This tray carries the batteries and controls of a parade lion, and its ends close the battery box; a separate cover closes the top and sides, and is vented near its top, since lead batteries can give off hydrogen on charge. From the drive axle and centre line, it lies on two 50 mm rails centred 175 mm out, between bolt washers that end 48 mm behind the axle and posts that begin at 775 mm, and two M10 hold-down rods pass through the rails at 240 mm. It must take two batteries of 330 × 173 × 212 mm and 30 kg each, five units with two M4 screws each (44 to 156 mm apart), a 160 × 100 mm board on six press-in standoffs, and, reachable from behind, a charge socket and gauge for 22 mm holes and a key switch with M6 screws 50 mm square; cables leave rearward and downward. It is for indoor use, 12 a year.

One sheet can be floor and both end walls, so I laser-cut 4 mm S235 and fold it to a U. Most holes are cut flat; the M4 threads and the standoffs' seats are finished after folding.

The thickness comes from the threads: 4 mm gives an M4 screw more than five turns, so the units screw straight into the floor without nuts underneath. For the batteries it is ample. One weighs 294 N over a 300 mm span, which is 24 MPa.

The floor runs from 50 to 760 mm behind the axle, just clear of the washers and 15 mm short of the posts. It is 396 mm wide on rails 400 mm across, which leaves a ledge for the weld. The walls stand 260 mm high, above batteries and terminals.

The rear wall is the panel, with the switch, socket and gauge in a row 190 mm up. Two 25 mm grommet holes below them, and one in the floor, let the cables out. Six 9 mm holes, 50 mm up, let in air for the cover's vents. Two 11 mm holes pass the hold-down rods.

The part in FreeCAD (millimetres):

```python
"""Battery tray."""

import FreeCAD as App
import Part
from FreeCAD import Vector

LOW = 50
RAIL_X = 175
RAIL_Z = 175
RAIL_TOP = RAIL_Z + LOW / 2
TRAY_FROM, TRAY_TO, TRAY_W, TRAY_H, TRAY_T = 50, 760, 396, 260, 4
BATTERY_YS = (152, 328)
BAR_Y = sum(BATTERY_YS) / 2
PANEL_HOLE = 22.3
GROMMET_HOLE = 25
STANDOFF_HOLE = 4.2
TRAY_UNITS = {  # middle on the tray, and the pitch of its two M4 screws
    "Traction controller": (-125, 515, 156), "Contactor": (-25, 470, 70), "Fuse box": (110, 485, 104),
    "Radio receiver": (-140, 680, 100), "Tilt switch": (45, 470, 44)}
BOARD_AT = (70, 620)
BOARD_HOLES = [(x, y) for x in (-75, 0, 75) for y in (-45, 45)]
STANDOFFS = [(BOARD_AT[0] + x, BOARD_AT[1] + y) for x, y in BOARD_HOLES]
PANEL_Z, PANEL_XS = 390, {"Charge socket": 0, "Battery gauge": 90}
ISOLATOR_X = -90
ISOLATOR_HOLE = 26
ISOLATOR_PITCH = 50
WALL_GROMMETS, FLOOR_GROMMET = ((20, 290), (-20, 290)), (-60, 700)
X = Vector(1, 0, 0)
Z = Vector(0, 0, 1)


def corners(width, length, x=0, y=0):
    return [(x + a * width / 2, y + b * length / 2) for a in (-1, 1) for b in (-1, 1)]


def folded(start, end, width, height, thickness, holes=()):
    """A floor with two end walls, centred on y; bends have one thickness of inside radius. holes: (point, axis, diameter)."""
    t = thickness
    part = Part.makeBox(end - start, width, height, Vector(start, -width / 2, 0))
    part = part.cut(Part.makeBox(end - start - 2 * t, width + 2, height, Vector(start + t, -width / 2 - 1, t)))
    for z, radius in ((t, t), (0, 2 * t)):  # inside, then outside of the bends
        bends = [e for e in part.Edges
                 if e.BoundBox.YLength > width - 0.01 and abs(e.CenterOfMass.z - z) < 0.01]
        part = part.makeFillet(radius, bends)
    return part.cut([Part.makeCylinder(d / 2, 2 * t, point - axis * t, axis) for point, axis, d in holes])


def tray_sheet():
    """Floor and end walls of the battery box. Its x runs rearward from the drive axle, its y from the centre line to the lion's right, and its z up from the rails.
    The constants give x to the lion's left, y rearward from the axle, and the heights of the rear wall's holes from the ground."""
    t, low = TRAY_T, TRAY_T / 2
    floor = [*((x, y + side * pitch / 2, 4) for x, y, pitch in TRAY_UNITS.values() for side in (-1, 1)), *((x, y, STANDOFF_HOLE) for x, y in STANDOFFS),
             (RAIL_X, BAR_Y, 11), (-RAIL_X, BAR_Y, 11), (*FLOOR_GROMMET, GROMMET_HOLE)]
    wall = [*((x, PANEL_Z, PANEL_HOLE) for x in PANEL_XS.values()), *((x, z, GROMMET_HOLE) for x, z in WALL_GROMMETS), *((x, 250, 9) for x in (-130, -110, -90, 90, 110, 130)),
            (ISOLATOR_X, PANEL_Z, ISOLATOR_HOLE), *((x, z, 6.6) for x, z in corners(ISOLATOR_PITCH, ISOLATOR_PITCH, ISOLATOR_X, PANEL_Z))]
    holes = [(Vector(y, -x, low), Z, d) for x, y, d in floor] + [(Vector(TRAY_TO - low, -x, z - RAIL_TOP), X, d) for x, z, d in wall]
    return TRAY_FROM, TRAY_TO, TRAY_W, TRAY_H, t, holes


result = folded(*tray_sheet())
Part.show(result)
```
